A robot's thumb first swings across the palm, then bends. The link between these two joints is wanted, two per robot and 200 a year. The datum is the swing's axis; the bending axis lies 24 mm further out, square to it. At each axis a servo's nose, 13 mm across, lies between this link's two sides with an output hub that needs 11.6 mm between them. The hub drives through a 4 x 4 x 16 mm steel key, which is bonded in. Each servo gives 2 N m at its peak. The link swings through 90° in a palm notch 18 mm wide, closed 8.6 mm behind the axis; the thumb bends through 80°. A sleeved 1.6 mm lead must pass from palm to thumb away from the gripping side.

Two crossed axes, each held from both sides, call for two forks back to back, turned by 90°. I mill them from 6061 in one piece, then tumble and anodise it, since it is handled.

Each fork has a gap of 11.8 mm for the servo's hub and ears 2.1 mm thick. That makes the link 16 mm wide, as long as the key, and leaves 1 mm to each side of the palm's notch. The ear at the swing ends 6 mm behind the axis, clear of the notch's end.

The keys sit in broached squares of 4.06 mm. With 1 N m in each ear, the pressure at the square's edge is about 3 x 1,000 / (16 x 2.1) = 89 MPa, which the alloy bears.

The solid web between the forks is 7.5 mm thick, and the gaps clear the servos' noses by 1.5 and 2 mm. A 2.5 mm hole through the web, off to one side, carries the lead.

The part in FreeCAD (millimetres):

```python
"""Thumb base. A cross link: ears for the swing about z at the origin, and ears for the thumb's first bend about y."""

import math

import FreeCAD as App
import Part
from FreeCAD import Vector

X = Vector(1, 0, 0)
BOND = 0.06


def pair(v):
    return -v, v


def outline(corners):
    """A flat face through corners (u, v), or (u, v, radius) where the corner is round."""
    ends = []
    for k, corner in enumerate(corners):
        before, here, after = (Vector(c[0], c[1], 0) for c in (corners[k - 1], corner, corners[(k + 1) % len(corners)]))
        if len(corner) == 2:
            ends.append([here])
            continue
        a, b = (before - here).normalize(), (after - here).normalize()
        half = a.getAngle(b) / 2
        reach = corner[2] / math.tan(half)
        middle = (a + b).normalize() * (corner[2] * (1 / math.sin(half) - 1))
        ends.append([here + a * reach, here + middle, here + b * reach])
    edges = []
    for one, other in zip(ends, ends[1:] + ends[:1]):
        if len(one) == 3:
            edges.append(Part.Arc(*one).toShape())
        edges.append(Part.LineSegment(one[-1], other[0]).toShape())
    return Part.Face(Part.Wire(edges))


def oblong(u0, u1, v0, v1, r=0):
    return outline([(u, v, r) if r else (u, v) for u, v in ((u0, v0), (u1, v0), (u1, v1), (u0, v1))])


def square(side, u=0):
    return oblong(u - side / 2, u + side / 2, *pair(side / 2))


def slab(face, axis, start, end):
    """Extrudes a sketch along y (drawn in x, z) or z (drawn in x, y)."""
    way = Vector(0, 0, 1)
    if axis == "y":
        face = face.rotated(Vector(0, 0, 0), X, 90)
        way = Vector(0, 1, 0)
    return face.translated(way * start).extrude(way * (end - start))


# Finger sizes
HALF = 8
GAP = 5.9
EAR = 6
AXLE = 4

# Thumb sizes
REACH = 24
THUMB_LEAD = Vector(REACH - 6, -4.5, 4.3)  # a hole that keeps the sleeved lead off the gripping side
THUMB_LEAD_D = 2.5


def axle_hole(axis, u=0):
    """The broached square in which an axle is bonded."""
    return slab(square(AXLE + BOND, u), axis, *pair(HALF))


part = slab(outline([(-EAR, -EAR, EAR), (8, -HALF), (REACH + EAR, -HALF), (REACH + EAR, HALF), (8, HALF), (-EAR, EAR, EAR)]), "z", *pair(HALF))
part = part.common(slab(outline([(-8, -HALF), (16, -HALF), (REACH + EAR, -EAR, 5.5), (REACH + EAR, EAR, 5.5), (16, HALF), (-8, HALF)]), "y", *pair(HALF)))
part = part.cut(slab(oblong(-12, 8, *pair(GAP), 2.2), "y", -10, 10))
part = part.cut(slab(oblong(REACH - 8.5, 40, *pair(GAP), 2.2), "z", -10, 10))
part = part.cut(axle_hole("z"))
part = part.cut(axle_hole("y", REACH))
part = part.cut(Part.makeCylinder(THUMB_LEAD_D / 2, 13, THUMB_LEAD, -X))

result = part.removeSplitter()
Part.show(result)
```
